The outlet valve of our hand bilge pump is a soft rubber moulding with a square flange, and it needs something stiff inside that flange. Take Z 0 as the flange's sealing face, which lies on a flat plastic wall, and the valve's axis as centre. The flange is 44.8 mm square and 4.2 thick. A rubber tube 30.2 mm across passes through its middle. Four M4 screws come through the wall from outside at X ±17, Y ±17, and nobody can hold a nut on the far side. The rubber's sealing ribs stand 0.3 mm proud of Z 0, and must be squeezed flush, no further, however hard the screws are turned. Back pressure of 0.6 bar pushes the valve off its wall with about 60 N. Salt water gets everywhere. We want 20,000 a year.

The screws need threads and the rubber needs a stop, and one stamped plate gives both. It is 2 mm stainless 316, pierced, collared, tapped and blanked in a progressive die, which 20,000 a year will carry.

The plate is 43.2 mm square, so 0.8 mm of rubber covers its edge, and its 31 mm hole clears the rubber tube. It lies 1 mm below the sealing face.

Four collars, 6 mm across, rise that last millimetre to Z 0. They meet the wall when the ribs are flush, and from then on the screws pull on metal and not on rubber. The collars also lengthen the M4 threads from 2 to 3 mm.

The part in FreeCAD (millimetres):

```python
"""Valve insert. Plate inside the outlet valve's flange; its four tapped collars land on the seat and limit the squeeze.
Here Z 0 is the plate's underside, 3 mm below the flange's sealing face; the collars rise toward that face."""

import FreeCAD as App
import Part
from FreeCAD import Vector

VALVE_SCREW = 17
INSERT_HALF, INSERT_T, INSERT_BORE, INSERT_CORNER, INSERT_COLLAR = 21.6, 2, 31, 3, 1


def valve_screw_grid(radius, height):
    return [
        Part.makeCylinder(radius, height, Vector(x, y, 0))
        for x in (-VALVE_SCREW, VALVE_SCREW)
        for y in (-VALVE_SCREW, VALVE_SCREW)
    ]


plate = Part.makeBox(2 * INSERT_HALF, 2 * INSERT_HALF, INSERT_T, Vector(-INSERT_HALF, -INSERT_HALF, 0))
upright = [e for e in plate.Edges if e.BoundBox.ZLength > INSERT_T / 2]
plate = plate.makeFillet(INSERT_CORNER, upright)
plate = plate.cut(Part.makeCylinder(INSERT_BORE / 2, INSERT_T))

collars = valve_screw_grid(2 + INSERT_T / 2, INSERT_T + INSERT_COLLAR)
taps = valve_screw_grid(2, INSERT_T + INSERT_COLLAR)  # M4

result = plate.multiFuse(collars).cut(taps).removeSplitter()
Part.show(result)
```
